Inside a spotlight's tubular housing, with a 64 mm bore, a nut pulls the swivel's M8 nipple tight, and this part spreads that pull and carries the earth wire's own M3 screw. Put the origin on the tube's axis below the nipple, x toward the mouth and z up toward the nipple: the nipple has flats 7 apart and must not turn, its lock washer is Ø15 and its nut 12 across flats, tightened with a ring spanner from the rear. A lamp holder of Ø38 lies along the axis from x = -14 to 31. The clamped faces have to conduct fault current from wire to tube. Output is 100,000 a year.

A flat washer would touch a round bore only along two edges. I give this one a back curved to the bore's 32 radius, so it bears over its whole 21.5 × 16 face. It is die-cast in aluminium and left bare, since any coating would break the earth path.

The plate is 2.2 thick at the middle. Its hole is 8.5 with flats 7.1 apart, which key the nipple while the nut is tightened.

The earth screw gets a lug of its own, so loosening it doesn't disturb the nut. The lug starts at x = 7, in front of the nut, which leaves the rear free for the spanner. Its tapped hole faces the rear too, for the screwdriver. It hangs down to z = 21.8 and stays over 3 mm clear of the lamp holder.

CAD program (FreeCAD, mm):

```python
"""Saddle washer."""

import FreeCAD as App
import Part
from FreeCAD import Vector
from math import cos, radians, sin, tan

NIPPLE_FLATS = 7
CAN_D = 66
CAN_WALL = 1
CAN_HOLE = 8.5
CAST_DRAFT = 1.5
SADDLE_BACK, SADDLE_FRONT, SADDLE_W, SADDLE_T = 9, 12.5, 16, 2.2
STUD_X, STUD_Y, STUD_Z, STUD_WALL, EARTH_TAP = 7, 13, 24.8, 3, 3
STUD = Vector(
    STUD_X + (CAN_D / 2 - CAN_WALL - STUD_Z) * tan(radians(CAST_DRAFT)), STUD_Y, STUD_Z
)  # on the lug's rear face
STUD_AXIS = Vector(-cos(radians(CAST_DRAFT)), 0, -sin(radians(CAST_DRAFT)))


def drafted_block(x0, x1, y0, y1, top, height, radius):
    """Block with rounded corners that narrows downward from its top by the casting draft."""
    d = height * tan(radians(CAST_DRAFT))
    bottom = top - height
    xa, xb, ya, yb = x0 + radius, x1 - radius, y0 + radius, y1 - radius
    along_x = Part.makePolygon([
        Vector(x0, ya, top), Vector(x1, ya, top),
        Vector(x1 - d, ya, bottom), Vector(x0 + d, ya, bottom), Vector(x0, ya, top),
    ])
    along_y = Part.makePolygon([
        Vector(xa, y0, top), Vector(xa, y1, top),
        Vector(xa, y1 - d, bottom), Vector(xa, y0 + d, bottom), Vector(xa, y0, top),
    ])
    core = Part.Face(along_x).extrude(Vector(0, yb - ya, 0))
    parts = [Part.Face(along_y).extrude(Vector(xb - xa, 0, 0))]
    for x, y, angle in ((xb, yb, 0), (xa, yb, 90), (xa, ya, 180), (xb, ya, 270)):
        centre = Vector(x, y, bottom)
        corner = Part.makeCone(radius - d, radius, height, centre, Vector(0, 0, 1), 90)
        parts.append(corner.rotated(centre, Vector(0, 0, 1), angle))
    return core.multiFuse(parts).removeSplitter()


def saddle_casting():
    # The origin is on the can's axis under the knuckle, x toward the mouth
    r = CAN_D / 2 - CAN_WALL
    plate = drafted_block(
        -SADDLE_BACK, SADDLE_FRONT, -SADDLE_W / 2, SADDLE_W / 2, r, SADDLE_T, 1
    )
    # Lug for the earth screw, in front of the nut so that a spanner reaches that from the rear
    lug_w = STUD_Y + STUD_WALL - SADDLE_W / 2 + 2
    lug_y = STUD_Y + STUD_WALL
    lug = drafted_block(
        STUD_X, SADDLE_FRONT, lug_y - lug_w, lug_y, r, r - STUD_Z + STUD_WALL, 0.5
    )
    # Seam at the bottom of the can, clear of the saddle
    can = Part.makeCylinder(r, CAN_D, Vector(-CAN_D / 2, 0, 0), Vector(1, 0, 0))
    can = can.rotated(Vector(0, 0, 0), Vector(1, 0, 0), 180)
    # Seam on the side that the flats remove
    nipple = Part.makeCylinder(CAN_HOLE / 2, CAN_D).rotated(Vector(0, 0, 0), Vector(0, 0, 1), 90)
    flats = NIPPLE_FLATS + 0.1
    nipple = nipple.common(
        Part.makeBox(2 * CAN_HOLE, flats, CAN_D, Vector(-CAN_HOLE, -flats / 2, 0))
    )
    return plate.fuse(lug).removeSplitter().common(can).cut(nipple)


# Carries the earth screw; the knuckle nut draws its bare back onto the can's bare bore with 1.5 kN
earth_l = SADDLE_FRONT - STUD_X
earth_hole = Part.makeCylinder(EARTH_TAP / 2, 2 * earth_l, STUD - STUD_AXIS * earth_l, STUD_AXIS)
saddle = saddle_casting().cut(earth_hole).removeSplitter()

result = saddle
Part.show(result)
```
